Under the nose of a toy quadcopter hangs a pod that carries a tilting dummy camera and the nose leg.

All sizes are in mm from the camera's tilt axis on the centre plane; x aft, z up.
- The cover above has a flat underside at z 8.4, about 25 wide, and a chin that ends at x -7.3. Its two screw bosses, at x 13.5 and 21.5, take 1.7 x 5 thread-forming screws from below. Two keepers, 2.9 long and 1.1 wide, reach down from it to z 1.6, at 7.8 to 8.9 each side, and hold the camera's trunnions down.
- Camera: drum 10.8 across and 15.2 wide; trunnions 3 across, out to 9.1 each side; barrel 10.4 across, reaching 11.6. It goes in from above and must stop when it points straight down.
- Leg: shoulder at z -2; tenon x 29.2 to 34.2, 5.7 wide, 6.8 high; behind it a sprung prong, x 35.3 to 36.3, 3.4 wide, whose barb points aft and grips 8.6 above the shoulder.
- A frame tongue starts at x 39.9.
- The floor is at z -19.
- Landing load: 5.4 N up at x 33.

Quantity: 50,000 a year.

Everything enters from above or below, so I make the pod as an ABS shell open at the top, injection moulded with a straight pull. Walls are 1.2 mm, but for the leg's block. It is 21.4 mm wide, with round cheeks of 7 mm radius about the tilt axis.

The trunnions drop into cradles 3.2 mm wide between ribs, open upward. A slot through front and floor lets the barrel swing; its rear end meets the barrel when it points down.

At the back a block holds the leg. Its pocket fits the tenon, with small crush ribs at the far end to take up play, and the barb hooks over a 1.2 mm roof. The rim runs back to x 39.3, past the leg, so the 5.4 N presses the pod on the cover and doesn't pull on the screws.

The straight pull sets the block's draft. If it narrowed downward over its whole height, its front and both sides would overhang the upper mould half inside the shell, an undercut of up to 0.12 mm over 6.7 mm of height. So there these three faces widen by 1° from the rim down to the shell's slanted wall, and only outside the shell does the block narrow downward. Its front and sides are at most 1.9 mm thick. Behind the prong, a rear face straight down from the rim would leave 2.8 mm, over twice the wall, which is likely to sink; so below z 5.2 that face stands forward, at about x 37.7, and leaves 1.2 to 1.4 mm.

The two screws sit in deep wells inside a fairing under the floor. Their heads seat 1.2 mm below the rim, which lets a 5 mm screw enter the bosses by 3.8 mm.

The model, in CadQuery:

```python
"""Nose pod. X runs aft and Z up; the origin lies on the floor, 165.5 aft of the camera's tilt axis and 19 below it."""

import math
import cadquery as cq

SIDES = (-1, 1)
WALL = 1.2
COVER_WALL = 1
DRAFT = 1
INSIDE_R = 0.4
CLEAR_D = 2
SHUT_DRAFT = 3  # where the halves of a mould slide shut on each other
ARM = 79
ROOT_R = COVER_WALL / 2
HEAD_ROOM_D = 3.9
NOSE_WHEEL_X = -132.5
SOCKET_Z, SOCKET_SIZE = 17, (11.2, 9)
TENON_X, TENON_W, TENON_L, TENON_PLAY, TENON_DRAFT = (-3.8, 1.2), 5.8, 7.2, 0.12, 0.6  # a sliding fit
CRUSH_D, CRUSH_L, CRUSH = 0.5, 2.5, 0.02  # three short ribs in the socket take up its play
PRONG_X = (2.3, 3.3)
PRONG_W = 3.4
PRONG_PLAY = 0.15
POD_TOP, POD_FLOOR, POD_HALF, POD_HEEL, POD_TAIL, POD_BEVEL = 27.4, 17.3, 10.7, -139.6, -130, 0.6
PIVOT, CHEEK_R = (-165.5, 0, 19), 7
FAIRING_X, FAIRING_HALF, FAIRING_Z = (-155.5, -140.5), 7, 14.7
POD_SCREWS = [(-152, 0), (-144, 0)]  # up through the fairing
BARREL_D = 10.4
DRUM_HALF = 7.6
TRUNNION_D = 3
PIVOT_PLAY = 0.2


def centred(x, y, long, wide):
    return x - long / 2, x + long / 2, y - wide / 2, y + wide / 2


def drafted(outline, z0, z1, grow=0, draft=DRAFT, r=0, end_r=0):
    """A prism on a rectangle (x0, x1, y0, y1) at z0, grown all round, that narrows toward z1; r rounds its corners and end_r its far edges."""
    x0, x1, y0, y1 = outline[0] - grow, outline[1] + grow, outline[2] - grow, outline[3] + grow
    plan = cq.Sketch().polygon([(x0, y0), (x1, y0), (x1, y1), (x0, y1), (x0, y0)])
    if r:
        plan = plan.vertices().fillet(r).reset()
    prism = cq.Workplane("XY", origin=(0, 0, z0)).placeSketch(plan).extrude(abs(z1 - z0), taper=draft)
    if end_r:
        prism = prism.faces(">Z").edges().fillet(end_r)
    return prism if z1 > z0 else prism.mirror("XY", (0, 0, z0))


def post(x, y, d, z0, z1):
    """A round boss or core, d across at z0, that narrows toward z1."""
    high = abs(z1 - z0)
    end = d / 2 - high * math.tan(math.radians(DRAFT))
    return cq.Workplane(obj=cq.Solid.makeCone(d / 2, end, high, cq.Vector(x, y, z0), cq.Vector(0, 0, z1 - z0)))


def tenon_pocket(x, y):
    """The room for a leg's tenon, with a way through the roof for its prong; two ribs stay between them."""
    top, back, half = SOCKET_Z + TENON_L, x + PRONG_X[1] + PRONG_PLAY, TENON_W / 2
    pocket = (
        drafted((x + TENON_X[0], x + TENON_X[1], y - half, y + half), SOCKET_Z, top, draft=TENON_DRAFT, r=ROOT_R)
        .union(drafted((x + TENON_X[1] + 1, back, y - half, y + half), SOCKET_Z, top, draft=TENON_DRAFT, r=ROOT_R))
        .union(drafted((x + TENON_X[1] - 0.2, back, y - PRONG_W / 2 - 0.3, y + PRONG_W / 2 + 0.3), SOCKET_Z, top + WALL, draft=TENON_DRAFT))
    )
    # crush ribs at the far end, on the front wall and on each side, with a lead-in
    sunk = CRUSH_D / 2 - TENON_PLAY / 2 - CRUSH - (TENON_L - CRUSH_L / 2) * math.tan(math.radians(TENON_DRAFT))
    ribs = [(x + TENON_X[0] - sunk, y), *[(x + TENON_X[1] - 1, y + s * (half + sunk)) for s in SIDES]]
    for a, b in ribs:
        lead_in = cq.Solid.makeCone(CRUSH_D / 2 - 0.03, 0.05, 0.8, cq.Vector(a, b, top - CRUSH_L), cq.Vector(0, 0, -1))
        pocket = pocket.cut(post(a, b, CRUSH_D + 0.04, top, top - CRUSH_L)).cut(cq.Workplane(obj=lead_in))
    return pocket


def pod_shell(wall):
    """The pod with its round cheeks and its fairing, inside a wall of that thickness."""
    x, _, z = PIVOT
    slant = wall * math.sqrt(2)
    cheek, floor = CHEEK_R - wall, POD_FLOOR + wall
    profile = (
        cq.Sketch()
        .polygon([
            (x - cheek, z),
            (x, floor),
            (POD_HEEL - slant + wall, floor),
            (POD_TAIL - slant, POD_TOP),
            (x - cheek - 0.15, POD_TOP),
            (x - cheek, z),
        ])
        .push([(x, z)])
        .circle(cheek)
        .reset()
        .clean()
    )
    shell = (
        cq.Workplane("XZ")
        .placeSketch(profile)
        .extrude(POD_HALF + 1, both=True)
        .intersect(drafted((x - 20, -ARM, wall - POD_HALF, POD_HALF - wall), POD_TOP, 0))
    )
    rims = (
        shell.faces()
        .filter(lambda face: abs(face.normalAt().y) > 0.9)
        .edges()
        .filter(lambda edge: edge.Center().z < POD_TOP - 0.1)
    )
    if wall == WALL:
        shell = rims.fillet(INSIDE_R)
    elif not wall:
        shell = rims.chamfer(POD_BEVEL)
    return shell.union(drafted((*FAIRING_X, -FAIRING_HALF, FAIRING_HALF), floor, FAIRING_Z + wall, -wall, 10, r=2.2 - wall, end_r=INSIDE_R))


def camera_slot():
    x = PIVOT[0]
    return drafted((x - CHEEK_R - 3, x + BARREL_D / 2 + 0.62, -BARREL_D / 2 - 1, BARREL_D / 2 + 1), POD_TOP, PIVOT[2] - CHEEK_R - 1, draft=SHUT_DRAFT)


def nose_socket(wall):
    """The block for the nose leg or, inside a wall, its hollow above the tenon."""
    plan = centred(NOSE_WHEEL_X + 0.4, 0, SOCKET_SIZE[0] + 0.6, SOCKET_SIZE[1])
    return drafted(plan, POD_TOP, SOCKET_Z + TENON_L + wall, -wall, r=0.5) if wall else drafted(plan, POD_TOP, SOCKET_Z, r=1)


def nose_block():
    """The leg's block in two parts that meet within the shell's slanted wall: outside it narrows downward, inside upward, each toward its half of the mould."""
    plan, room = centred(NOSE_WHEEL_X + 0.4, 0, SOCKET_SIZE[0] + 0.6, SOCKET_SIZE[1]), pod_shell(WALL / 2)
    inside = drafted(plan, SOCKET_Z, POD_TOP, (POD_TOP - SOCKET_Z) * math.tan(math.radians(DRAFT)), r=1)
    # below the roof the rear face stands forward, one wall behind the prong's room, against sink marks
    rear = NOSE_WHEEL_X + PRONG_X[1] + PRONG_PLAY + WALL
    relief = drafted((rear, rear + 4, -SOCKET_SIZE[1], SOCKET_SIZE[1]), SOCKET_Z, SOCKET_Z + TENON_L)
    return [nose_socket(0).cut(room).cut(relief), inside.intersect(room)]


x, _, z = PIVOT
pod = pod_shell(0).cut(pod_shell(WALL)).cut(camera_slot())

# socket for the nose leg
for block in nose_block():
    pod = pod.union(block)
pod = pod.cut(tenon_pocket(NOSE_WHEEL_X, 0)).cut(nose_socket(WALL))

# cradles for the trunnions and wells for the screws
seat = (TRUNNION_D + PIVOT_PLAY) / 2
for dx, top in ((-seat - WALL / 2 - 0.05, POD_TOP), (0, z), (seat + WALL / 2 + 0.05, POD_TOP)):
    rib = drafted((x + dx - WALL / 2 - 0.05, x + dx + WALL / 2 + 0.05, DRUM_HALF + PIVOT_PLAY - 0.05, POD_HALF - 0.5), z - CHEEK_R, top, draft=0.5)
    rib = rib.intersect(pod_shell(WALL / 2))
    pod = pod.union(rib).union(rib.mirror("XZ"))
slot = (
    cq.Workplane("XZ")
    .moveTo(x - seat, z)
    .threePointArc((x, z - seat), (x + seat, z))
    .lineTo(x + seat + 0.15, POD_TOP)
    .lineTo(x - seat - 0.15, POD_TOP)
    .close()
    .extrude(POD_HALF, both=True)
)
pod = pod.cut(slot.intersect(pod_shell(WALL)))
for a, b in POD_SCREWS:
    pod = pod.union(post(a, b, HEAD_ROOM_D + 2 * COVER_WALL, FAIRING_Z + WALL / 2, POD_TOP))
for a, b in POD_SCREWS:
    pod = pod.cut(post(a, b, HEAD_ROOM_D, FAIRING_Z, POD_TOP - WALL))
pod = pod.cut(cq.Workplane("XY", origin=(0, 0, POD_TOP)).pushPoints(POD_SCREWS).circle(CLEAR_D / 2).extrude(-WALL))

result = pod
```
